An open shelf in a van unit has a tray above it. We need the piece that stands at each end and carries that tray; two per unit, 3,000 a year.

Datum: the unit's outer side, its front, and the shelf's upper face. The tray's underside is 204 up. Both shelf and tray take M6 bolts 18 in from the side, at 42 and 318 back. The shelf's back panel has its inner face at 359 and takes M6 bolts 15 in, at 34 and 118 up. The shelf's front lip, 27 high, begins 30.5 in, and storage bins begin 32.5 in. The piece may not stand ahead of the front.

The loaded tray weighs 27 kg. Besides its weight, braking pushes it along the unit at 1 g, about 133 N at the top of each end. The piece is in full view, next to the user's hands.

Braking bends the end across its thin direction, with 133 × 204 = 27 N m at the foot. A flat plate would fold, so I make a shallow box of 1 mm DC01 steel: a panel 204 × 358 mm with all four edges turned in. At front and rear they form posts 30 mm wide, whose edges turn in again by 8 mm. That puts metal farthest from the panel, where it stiffens most, and hides the raw edge.

The top and bottom flanges have 6.6 mm holes for the bolts to tray and shelf. Each post has a column of nine 8 mm holes at 21 mm pitch. The second and sixth meet the back panel's bolts. These hold the end upright under braking: 84 mm apart, they take the moment at 27 / 0.084 = 320 N each. The foot's own bolts, 18 mm in, would have to pull 27 / 0.018 = 1,500 N, which bends a 1 mm flange, so the back panel's bolts must always be fitted.

Front and rear are alike, so the piece turned round fits the other end, and one drawing serves both. It is laser cut and folded, its corners are TIG welded for looks, and it is powder coated.

The part in CadQuery (millimetres):

```python
"""Shelf end. Its outer face lies on x = 0; the same piece left and right.

y = 0 lies 180 behind the unit's front, and z = 0 lies 102 above the shelf's upper face.
"""

import cadquery as cq

T = 1  # thickness of the sheet
BEND = 1  # inside radius of every bend
EDGE = BEND + T  # from a face to the end of its bend
SEAM = 0.2  # gap at a welded corner
DEPTH = 360
BAY_H = 205
FRAME = 30
BOLT_HOLE, BOLT_IN, BOLT_Y = 6.6, 18, (42, 318)  # M6 bolts to shelf and tray
END_RETURN = 8
POST_HOLE, POST_HOLE_Z, POST_HOLE_PITCH, POST_HOLES = 8, 13, 21, 9
UP = (False, True, True)  # boxes stand on x = 0

height, y = BAY_H - T, DEPTH / 2 - T

# floor with the front and back walls; the posts' edges are turned in
inside = (
    cq.Workplane("XY")
    .box(FRAME - 2 * T, 2 * (y - T), height, centered=UP)
    .edges("|Z")
    .fillet(BEND)
    .translate((T, 0, 0))
)
mouth = cq.Workplane("XY", origin=(FRAME / 2, 0, 0)).box(FRAME, 2 * (y - END_RETURN), height, centered=UP)
posts = (
    cq.Workplane("XY")
    .box(FRAME, 2 * y, height - 2 * EDGE, centered=UP)
    .edges("|Z")
    .fillet(EDGE)
    .cut(inside)
    .cut(mouth)
)

# floor with the top and bottom walls
inside = (
    cq.Workplane("XY")
    .box(FRAME, 2 * y, height - 2 * T, centered=UP)
    .edges("<X and |Y")
    .fillet(BEND)
    .translate((T, 0, 0))
)
sides = (
    cq.Workplane("XY")
    .box(FRAME - EDGE, 2 * (y - EDGE), height, centered=UP)
    .edges("<X and |Y")
    .fillet(EDGE)
    .cut(inside)
)

# the front and back walls close the corners, which are TIG welded
walls = cq.Workplane("YZ", origin=(EDGE, 0, 0))
long_walls = walls.rarray(2 * y - T, 1, 2, 1).rect(T, height).extrude(FRAME - 2 * EDGE)
short_walls = walls.rarray(1, height - T, 1, 2).rect(2 * (y - T - SEAM), T).extrude(FRAME - 2 * EDGE)

column = [(FRAME / 2, POST_HOLE_Z + k * POST_HOLE_PITCH - height / 2) for k in range(POST_HOLES)]
post_holes = cq.Workplane("XZ").pushPoints(column).circle(POST_HOLE / 2).extrude(DEPTH, both=True)
bolt_holes = (
    cq.Workplane("XY")
    .pushPoints([(BOLT_IN, bolt_y - DEPTH / 2) for bolt_y in BOLT_Y])
    .circle(BOLT_HOLE / 2)
    .extrude(BAY_H, both=True)
)

result = posts.union(sides).union(long_walls).union(short_walls).cut(post_holes).cut(bolt_holes)
```
